The robot's first link is a welded box, and this is its floor. Measure from the carriage plate's face, along the link's centreline.

Two side plates stand 114 mm apart inside. The far end meets the elbow's barrel, 225 mm across, centred at 911 mm. With the elbow bent, the second link twists the box by up to 2.8 kN m; the box is 130 mm wide and 137 mm deep at 626 mm.

A stop post hangs below at 626 mm. Its two M16 screws, 32 mm apart along the link, go up into a threaded block inside. Also inside are a circuit board on four M3 standoffs at 66 x 62 mm around 351 mm, a terminal block on two M4 at 299 mm, 32 mm either side, and an M5 earth lug at 398 mm. These are fitted from above through a small opening. We make 60 links a year.

A box resists twist only if it is closed, so the floor runs unbroken from the carriage plate to the barrel and is welded along both sides. It fits between the side plates, which leaves corner welds that can be reached from below.

Thickness is the free choice. In 6 mm the twist gives 2.8e6 / (2 × 122 × 131 × 6) = 15 MPa, which leaves plenty for the holes. Thinner would carry that too, but 6 mm also takes M3, M4 and M5 threads directly. That saves seven nuts under the floor, which would have to be held from below while screws and standoffs are turned through the small opening above.

It is laser-cut from S235, 114 mm wide, with the end cut to the barrel's 225 mm circle so that it meets the barrel over its full width. The stop post's two holes are plain 17.5 mm clearance, since the block above has the thread. They lie in line along the link, so any cross-section loses only one of them.

The part in OpenSCAD (millimetres):

```openscad
// Arm bottom.

$fn = 96;

LINK_1 = 1150;
CLEAR_16 = 17.5;
COLUMN = 300;
FACE = COLUMN / 2;
PAD_SEAT = 16;
BLOCK_HIGH = 55;
RAIL_Y = -FACE - PAD_SEAT;
CARRIAGE_THICK = 20;
CARRIAGE_SEAT = 2;
CARRIAGE_BACK = RAIL_Y - BLOCK_HIGH + CARRIAGE_SEAT;
CARRIAGE_FRONT = CARRIAGE_BACK - CARRIAGE_THICK;
ARM_WIDE = 130;
ARM_SIDE = 8;   // plate thicknesses
ARM_PLATE = 6;
ARM_INSIDE = ARM_WIDE - 2 * ARM_SIDE;
ARM_SPAN = LINK_1 + CARRIAGE_FRONT;
BARREL_D = 225;
POST_BACK = 285;   // the elbow's stop: behind its axis
POST_HOLES = 32;
BOARD_AT = 351;
BOARD_HOLES = [66, 62];
EARTH_ARM = [398, 0];
EARTH_HOLE = 5;   // M5
TERMINAL_AT = 299;
TERMINAL_HOLES = 64;

function about(size, middle = 0) = [middle - size / 2, middle + size / 2];

function corners(long, wide, x = 0) =
    [for (i = [-1, 1], j = [-1, 1]) [x + i * long / 2, j * wide / 2]];

BOARD_SCREWS = corners(BOARD_HOLES[0], BOARD_HOLES[1], BOARD_AT);
TERMINAL_SCREWS = [for (y = about(TERMINAL_HOLES)) [TERMINAL_AT, y]];
POST_X = ARM_SPAN - POST_BACK;
POST_SCREWS = [for (x = about(POST_HOLES, POST_X)) [x, 0]];

module holes(d, places) {
    for (place = places)
        translate(place)
            circle(d = d);
}

module bottom() {
    linear_extrude(ARM_PLATE)
        difference() {
            translate([0, -ARM_INSIDE / 2])
                square([ARM_SPAN, ARM_INSIDE]);
            holes(BARREL_D, [[ARM_SPAN, 0]], $fn = 360);
            holes(CLEAR_16, POST_SCREWS);
            holes(3, BOARD_SCREWS);
            holes(4, TERMINAL_SCREWS);
            holes(EARTH_HOLE, [EARTH_ARM]);
        }
}

bottom();
```
